Please design the fixed half of a gate lock's time delay. A release wheel turns back against grease in a cup on this piece. z = 0 is the housing's top end; the wheel's axis is x = y = 0.

It stands in a 55.6 mm square casing on a floor at z = 2.5. 2.9 mm screws pass down at x, y = ±23.5, and another lid's legs stand on it there at z = 14. Parts below reach z = 11.5. A 3 mm pawl arm comes up at (18.8, 0) and swings out to x = 22. Keep x below -21, |y| under 18 free for a bracket lowered past it.

The wheel's peg is 8 mm across at z = 40 and tapers 0.75° a side down to z = 14. Its cam turns above z = 14.5 within radius 20.5; its stop finger reaches 23.5 and must halt on the -25° line when returning anticlockwise. A 1.2 mm spring leg comes down at (-2.4, 10.5) to z = 11.6, with up to 213 N mm. The spring is 19.8 mm inside.

Grease: 7,000 Pa s. Drag wanted: about 0.28 N m per rad/s. Seal: 8 × 2 O-ring. 60,000 a year.

The drag sets the cup's bore. With a mean peg radius of 3.8 mm and 23 mm of wetted length, 2π × 7000 × 0.0038³ × 0.023 / gap gives 0.28 N m per rad/s at a gap of 0.2 mm. The bore is therefore 0.4 mm wider than the peg and tapers 0.75° with it, which keeps the gap even and lets the core draw.

I mould the lid in unfilled PA6. The plate is 2.5 mm thick with its top at z = 14, on four hollow legs round the screws. The cup is 15 mm outside, so the spring clears it, and its mouth widens to 11.4 mm to squeeze the O-ring.

The plate has a slot for the pawl's arm, a 1.5 mm hole for the spring's leg and a cut-back edge for the bracket. A small block from radius 21 to 24.5 mm stops the finger and stays clear of the cam.

The part in CadQuery (millimetres):

```python
"""Lower lid."""

from math import cos, radians, sin, tan
import cadquery as cq

FINE = 0.75
PLAY = 0.2
WALL, FLOOR, INSIDE_R = 2.2, 2.5, 0.6
SIDE = 60
CROWN = 1
PORT_AT = 23.5
SCREW_HOLE = 3.3
LEG_D = 5.8
ROOM = SIDE - 2 * WALL
LID_W = ROOM - 0.8
ARM_D = 3
LOWER_Z, CUP_TOP, CUP_D, PEG_D, CORD, SQUEEZE = 11.5, 39.5, 15, 8, 2, 0.15
GREASE = 0.2  # this gap, full of damping grease of 7000 Pa s, draws the return out to some 15 s
CAM_H = 3
CAM_R = 16.5
LIFT = 4
STOP_AT = -25
TIMER = dict(wire=1.2, r=10.5, turns=15, pitch=1.4, elbow=2.4, leg=2.5, hand=-1)
TIMER_AT = 90
DECK_Z = LOWER_Z + FLOOR
BRACKET_T = 2.5
BRACKET_W = 36
BRACKET_GAP = 6.5


def slope(degrees):
    return tan(radians(degrees))


def polar(r, degrees):
    return r * cos(radians(degrees)), r * sin(radians(degrees))


def corners(at):
    return [(at, at), (-at, at), (-at, -at), (at, -at)]


PORTS = corners(PORT_AT)


def peg(d, z0, z1, at=((0, 0),), draft=FINE):
    """Round bosses or holes, d across at z0 and narrowing toward z1."""
    high = abs(z1 - z0)
    pin = cq.Solid.makeCone(
        d / 2, d / 2 - high * slope(draft), high, cq.Vector(0, 0, z0), cq.Vector(0, 0, z1 - z0)
    )
    return cq.Workplane("XY").pushPoints(list(at)).eachpoint(lambda loc: pin.moved(loc), True)


def bowed(side):
    """The housing's outline: a square with crowned sides."""
    ends = corners(side / 2 - CROWN)
    outline = cq.Workplane("XY", origin=(0, 0, LOWER_Z)).moveTo(*ends[-1])
    for k in range(4):
        outline = outline.threePointArc(polar(side / 2, 90 * k), ends[k])
    return outline.close()


# a plate on four hollow legs that stand on the floor; it is cut back at the bracket
bracket = (
    cq.Workplane("XY", origin=(-SIDE / 2, 0, LOWER_Z))
    .rect(2 * (BRACKET_GAP + BRACKET_T) + 1, BRACKET_W + 2)
    .extrude(FLOOR)
)
lower = (
    bowed(LID_W)
    .extrude(FLOOR)
    .edges("|Z")
    .fillet(3.8)
    .cut(bracket)
    .union(peg(LEG_D, LOWER_Z, FLOOR, PORTS))
    .cut(peg(SCREW_HOLE + PLAY, DECK_Z, FLOOR, PORTS))
)

# it carries the damper's cup and the wheel's stop, and is slotted for the pawl's arm
bore = peg(PEG_D + 2 * GREASE, CUP_TOP, DECK_Z).edges("<Z").fillet(INSIDE_R)
seal = (
    cq.Workplane("XY", origin=(0, 0, CUP_TOP))
    .circle(PEG_D / 2 + CORD * (1 - SQUEEZE))
    .extrude(-1.3 * CORD)
)  # for an 8 x 2 O-ring
lower = lower.union(peg(CUP_D, DECK_Z, CUP_TOP)).cut(bore).cut(seal)

# the hole for the torsion spring's lower leg
spring_hole = (
    cq.Workplane("XY", origin=(0, 0, DECK_Z))
    .transformed(rotate=(0, 0, TIMER_AT))
    .moveTo(TIMER["r"], -TIMER["hand"] * TIMER["elbow"])
    .circle((TIMER["wire"] + 0.3) / 2)
    .extrude(-FLOOR)
)
arm_slot = (
    cq.Workplane("XY", origin=(0, 0, DECK_Z))
    .moveTo(CAM_R + (LIFT + ARM_D + 1) / 2, 0)
    .rect(LIFT + ARM_D + 1, ARM_D + 2)
    .extrude(-FLOOR)
)
stop = (
    cq.Workplane("XY", origin=(0, 0, DECK_Z))
    .transformed(rotate=(0, 0, STOP_AT))
    .moveTo(CAM_R + LIFT + 0.5, 0)
    .rect(3.5, 5, centered=False)
    .extrude(CAM_H)
)

result = lower.cut(spring_hole).cut(arm_slot).union(stop)
```
